Please close the open ends of two box beams on a small rail trailer. The beams are 6061 aluminium, 150 mm wide and 50 mm high outside, with 3 mm walls and outer corners rounded to 4 mm. There are four ends per trailer, 80 a year, and one piece should serve them all.

On the front beam the closure also carries a 3 mm cover plate, which lies flat on its outer face. Two M5 × 10 screws hold the cover, at mid-height, 45 mm either side of the beam's centre line. They come out when the wheel behind the cover is serviced. The cover takes the odd kick but no working load. You may use up to 15 mm beyond the tube's end. The trailer stands in rain and spray, and water must not collect in the beams.

The tube's wall is too thin to hold screws that come out often, so the closure itself carries the threads. It is a plain block, 150 × 50 × 10 mm, in 6061-T6 like the beam. From 50 × 10 mm flat bar it needs only one saw cut, and the piece is welded over the tube's end, which shuts the water out.

The thickness follows from the screws. An M5 × 10 through a 3 mm cover has 7 mm left for thread. In 10 mm it finds full thread all the way and doesn't bottom.

The two M5 threads, 45 mm either side of the middle, go right through and are tapped after welding, so that heat and spatter can't spoil them. On the rear beam no screws fill them, so there they still have to be sealed: an M5 × 10 set screw with thread sealant closes each. The cover's screws need sealant too, fresh each time they go in, because spray creeps along a plain thread into the beam. The block is symmetrical, so it fits any of the four ends either way up.

The part in CadQuery (millimetres):

```python
"""Beam end."""

import cadquery as cq

SIDES = (1, -1)
BEAM_W = 150
BEAM_H = 50
PLUG_T = 10
PLUG_SCREW = 45

result = (
    cq.Workplane("XY")
    .box(BEAM_W, BEAM_H, PLUG_T, centered=(True, True, False))
    .translate((0, 0, -PLUG_T))
    .faces(">Z")
    .workplane(origin=(0, 0, 0))
    .pushPoints([(s * PLUG_SCREW, 0) for s in SIDES])
    .hole(5)
)
```
